The bottom wall of a wall-hung electrical enclosure, 310 mm wide outside. Measure from the front plane, the underside and the middle of the width.

- The side walls are 0.76 mm steel with outer faces at ±155. The front edge must run on into theirs at the corners.
- The back panel's inner face is 116.7 behind the front. It is fixed with 3.2 mm rivets at 0 and ±70, 9 above the underside.
- The shut door is flush with the front. Its lower edge is 15.8 up and its flange 12.5 deep. A 2.5 mm rod must not pass under it.
- The door turns in a clip-in bearing with a 6 mm body, for 0.8 sheet. Bearing flange and door hub fill 1.8 mm under the door. The axis is 6 behind the front, 132 right or left as the fitter chooses. It takes 11 N down and 160 N sideways.
- Three M32 glands (32.5 holes) enter from below; cables rise between 53 and 97 behind the front.
- Indoor use with dripping water; 10,000 a year.

The door sets the front edge. With its lower edge at 15.8 and 1.8 taken by bearing and hub, the bearing seat must lie 14 mm up, so I make a rim 14 high. From it a return runs back 16 mm, past the 12.5 door flange, and ends in a lip 7 mm higher that stands behind the gap.

This leaves a channel 12.5 mm wide inside, which an ordinary brake punch can't enter. I roll-form the wall from 0.76 mm DC01, with one even section from lip to the 16 mm rear flange, and powder coat it after welding. Rim, lip and rear flange are mitred at the ends to meet the side walls.

The return has a 6.2 mm hole at each side, 0.2 over the bearing's body to leave room for the coat. The three gland holes are 80 mm behind the front, within the cable space, at 50 mm pitch. The rivet holes are 3.4.

The part in build123d (millimetres):

```python
"""Bottom."""

from build123d import *

WIDTH = 310
DEPTH = 120
T = 0.76
BEND = 2 * T  # outside radius; the inside radius is one thickness throughout
MID = T / 2
SEAM = 0.2  # each edge stands this far back from a mitre
RIM, RECESS, LIP = 14, 16, 7
PAD_H = 2.5
BACK_Y = DEPTH - PAD_H - T
BACK_FLANGE = 16
END_LENGTH = WIDTH - T
ENTRY_D, ENTRY_Y, ENTRY_XS = 32.5, 80, (-50, 0, 50)  # for M32 grommets or glands
RIVET_HOLE = 3.4
RIVET_INSET = 9
END_RIVETS = (-70, 0, 70)
PIVOT_X, PIVOT_Y = 132, 6
LINER_D = 6
COAT_ROOM = 0.2  # the door's bearing (the liner) clips into a powder-coated hole
PIVOT_HOLE = LINER_D + COAT_ROOM


def wall_line(depth):
    """Middle line of a wall: lip, return, rim, web and back flange."""
    return [(RECESS + MID, RIM + LIP), (RECESS + MID, RIM - MID), (MID, RIM - MID), (MID, MID),
            (depth - MID, MID), (depth - MID, BACK_FLANGE)]


def sheet_section(line, t=T):
    """The section of a bent sheet about its middle line."""
    with BuildSketch() as section:
        with BuildLine():
            FilletPolyline(*line, radius=1.5 * t)
        trace(line_width=t)
    return section.sketch


def wall(span, length, depth, rivets):
    """A wall along x, outer face on z = 0, mitred for a box of that span."""
    end, mitre = span / 2, span / 2 - SEAM
    with BuildPart() as piece:
        with BuildSketch(Plane.YZ):
            add(sheet_section(wall_line(depth)))
        extrude(amount=length / 2, both=True)
        with BuildSketch(Plane.XZ):  # rim and lip are mitred, the return ends square
            Polygon((end, BEND), (end, RIM + LIP), (mitre - RIM - LIP, RIM + LIP), (mitre - RIM - T, RIM + T),
                    (mitre - RIM, RIM), (mitre - RIM, RIM - T), (mitre - RIM + BEND, RIM - BEND),
                    (mitre - BEND, BEND), align=None)
            mirror(about=Plane.YZ)
        extrude(amount=-(RECESS + T), mode=Mode.SUBTRACT)
        with BuildSketch(Plane.XZ.offset(-depth)):
            if depth == BACK_Y:  # the flanges before the back meet in mitres
                Polygon((end, BEND), (end, BACK_FLANGE), (mitre - BACK_FLANGE, BACK_FLANGE), (mitre - BEND, BEND), align=None)
                mirror(about=Plane.YZ)
            with Locations(*[(x, RIVET_INSET) for x in rivets]):
                Circle(RIVET_HOLE / 2)
        extrude(amount=T, mode=Mode.SUBTRACT)
    return piece.part


def end_wall(depth):
    # The box's corners are welded and dressed, as no brake punch passes the returns
    with BuildPart() as end:
        add(wall(WIDTH, END_LENGTH, depth, END_RIVETS))
        with Locations((-PIVOT_X, PIVOT_Y, RIM), (PIVOT_X, PIVOT_Y, RIM)):  # the door hangs on either side
            Hole(PIVOT_HOLE / 2, T)
    return end.part


with BuildPart() as bottom:
    add(end_wall(BACK_Y))
    with Locations(*[(x, ENTRY_Y, T) for x in ENTRY_XS]):
        Hole(ENTRY_D / 2, T)

result = bottom.part
```
